A small brushed motor in a robot vacuum's drive arm needs its rear end covered against hair and fingers, while about 2 W of heat gets out. Measured from the motor's axis and back from the housing's rear edge, the housing is 15.6 mm in radius, with ribs reaching 3 mm further back at 13.8 mm radius and a key 14.2 wide and 3 deep at 0°; a 1 mm circuit board of 13.3 mm radius, fixed to the motor, has its front at 15.6, is cut flat 12.1 from the axis at 173°, and has a tab at 0°, 13.8 wide and 19.8 long, with a 12 mm wide socket behind it that reaches 20.3 and takes its plug from outside. The spinning shaft ends at 20.5 and the 16 mm magnet disc on it at 20.4, a fender passes 16 mm from the axis at 176°, and the chassis leaves 26 mm; 500,000 are needed a year, fitted by one push.

I make it a cup in ABS, 15.2 mm in radius with a 1.3 mm wall, moulded with its parting at the rim. The housing's ribs centre it with 0.1 mm of play, and a channel round the board's tab drops over the key, so it can't turn.

The board's edge is the firmest thing to hold on to. Two barbs catch 0.5 mm under it, each on a tongue 8.5 mm long between slits. Bending strain is 1.5 × 1.3 × 0.5 / 8.5² = 1.3%, which ABS takes. The windows behind the barbs let the mould's blades through to form the catches without a slide.

The rim stops the cap on the housing's edge after 0.1 mm. Should it give, four pads meet the board after 0.25 mm, before the end face can close the 0.6 mm left to the magnet; opposite the shaft the face has a 2.6 mm hole. Thirty-six vents of 1.3 mm are too small for a finger. The channel is open at its end for the plug, with a guard on its lower wall.

CAD program (CadQuery, mm):

```python
"""Motor cap. x runs along the board's tab and z toward the motor's front; the housing's rear edge is at z = -15.6."""

import math
import cadquery as cq


def polar(radius, angle, about=(0, 0)):
    return (about[0] + radius * math.cos(math.radians(angle)), about[1] + radius * math.sin(math.radians(angle)))


def lean(height, angle):
    return height * math.tan(math.radians(angle))


RIB = 1.15
DRAFT = 1.0
FINE_DRAFT = 0.6  # deep walls
SPIGOT = 3
BOARD_ANGLE = 10
BOARD_R = 13.3
BOARD = 1
BOARD_Z = -31.2
CAP_R, CAP_WALL, CAP_RIM, CAP_Z, CAP_FACE = 15.2, 1.3, -15.7, -38, 1.4
CAP_FLAT, CAP_FLAT_ANGLE = 13.4, 173
VENT_D, VENT_RINGS, CAP_HOLE_D = 1.3, [(3.5, 6, 30), (7.3, 12, 0), (11.3, 18, 10)], 2.6
CHANNEL_END, CHANNEL_WIDTH, CHANNEL_WALL = 21, 16.6, 1.1
RETURN_END, RETURN_LENGTH, RETURN_HEIGHT = 22.4, 4.8, 6
SOCKET_WINDOW = (14, 19.2, 11.8)
WIRE_TAB_END, WIRE_TAB = 25.8, 1.1
BARB_R, BARB_RAMP, BARB_ANGLES, BOARD_PLAY = 12.8, 2.5, (90 - BOARD_ANGLE, 270 - BOARD_ANGLE), 0.25
CATCH_Z = BOARD_Z + BOARD_PLAY
TONGUE_WIDTH, TONGUE_LENGTH, TONGUE_SLIT = 3, 8.5, 0.8


def level(z):
    return cq.Workplane("XY", origin=(0, 0, z))


def extrude_back(outline, amount):
    """Extrudes an outline at the rim toward -z, narrowing by the fine draft."""
    return outline.extrude(amount, taper=FINE_DRAFT).mirror("XY", (0, 0, CAP_RIM))


def upright_plane(angle):
    """The plane through the z axis whose x points out at this angle."""
    return cq.Plane(origin=(0, 0, 0), xDir=(*polar(1, angle), 0), normal=(*polar(1, angle - 90), 0))


def cap_flat(inset):
    """The side of the cap that gives way to the fender, seen along that face."""
    return (
        cq.Workplane(upright_plane(CAP_FLAT_ANGLE))
        .workplane(offset=-CAP_R)
        .polyline([(CAP_FLAT - inset, CAP_Z), (CAP_R + 2, CAP_Z), (CAP_R + 2, CAP_RIM - SPIGOT), (CAP_R - inset, CAP_RIM - SPIGOT)])
        .close()
        .extrude(2 * CAP_R)
    )


def tongue_relief(angle):
    """A window behind one of the cap's barbs and a slit on either side, which leave it on a springy tongue.
    The window is as deep as the blade that forms the catch"""
    root, tip = CATCH_Z + TONGUE_LENGTH, TONGUE_WIDTH / 2
    foot = tip + lean(TONGUE_LENGTH, DRAFT)
    half = [(tip, CATCH_Z), (foot, root), (foot + TONGUE_SLIT, root), (foot + TONGUE_SLIT + lean(root - CAP_Z, DRAFT), CAP_Z)]
    return (
        cq.Workplane(upright_plane(angle + 90))
        .workplane(offset=BARB_R - 0.15)
        .polyline([(-x, z) for x, z in half] + half[::-1])
        .close()
        .extrude(4)
    )


height, inner, side = CAP_RIM - CAP_Z, CAP_Z + CAP_FACE, CHANNEL_WIDTH / 2
board_back, slot = BOARD_Z - BOARD - BOARD_PLAY, side - CHANNEL_WALL

room = extrude_back(level(CAP_RIM).circle(CAP_R - CAP_WALL), CAP_RIM - inner).cut(cap_flat(CAP_WALL - 0.2))

# Pads that keep the cap off the magnet, and two barbs that catch under the board
pads = level(inner).polarArray(BOARD_R + 0.5, 45, 360, 4).rect(3, RIB).extrude(board_back - inner, taper=DRAFT)
room = room.cut(pads)
for angle in BARB_ANGLES:
    barb = (
        cq.Workplane(upright_plane(angle))
        .polyline([(BARB_R, CATCH_Z), (CAP_R - 1, CATCH_Z), (CAP_R - 1, CATCH_Z + 0.5 + BARB_RAMP), (BARB_R, CATCH_Z + 0.5)])
        .close()
        .extrude((TONGUE_WIDTH + TONGUE_SLIT) / 2, both=True)
    )
    room = room.cut(barb)

cap = extrude_back(level(CAP_RIM).circle(CAP_R), height).cut(cap_flat(0))
cap = cap.faces("<Z").edges().fillet(0.4)

# Channel round the board's tab, open for the plug, with a guard on its lower wall
channel = extrude_back(level(CAP_RIM).center(CHANNEL_END / 2, 0).rect(CHANNEL_END, CHANNEL_WIDTH), height - 0.4)
channel = channel.faces("<Z").edges().chamfer(0.6)
opening = extrude_back(level(CAP_RIM).center(RETURN_END / 2, 0).rect(RETURN_END, 2 * slot), CAP_RIM - inner)
low, back = RETURN_LENGTH - side, RETURN_END - CHANNEL_WALL
guard = [(CHANNEL_END - 2, -side), (RETURN_END - 1, -side), (RETURN_END, 1 - side), (RETURN_END, low - WIRE_TAB), (WIRE_TAB_END, low - WIRE_TAB),
         (WIRE_TAB_END, low), (back, low), (back, 0.4 - slot), (back - 0.4, -slot), (CHANNEL_END - 2, -slot)]
near, far, width = SOCKET_WINDOW
window = level(CAP_Z).center((near + far) / 2, 0).rect(far - near, width).extrude(CAP_FACE)
cap = (
    cap.union(channel)
    .cut(opening)
    .union(extrude_back(level(CAP_RIM).polyline(guard).close(), RETURN_HEIGHT))
    .cut(window)
    .cut(room)
)
for angle in BARB_ANGLES:
    cap = cap.cut(tongue_relief(angle))

# Vents
vents = level(CAP_Z).circle(CAP_HOLE_D / 2)
for radius, count, phase in VENT_RINGS:
    vents = vents.polarArray(radius, phase - BOARD_ANGLE, 360, count).circle(VENT_D / 2)
cap = cap.cut(vents.extrude(CAP_FACE))

result = cap
```
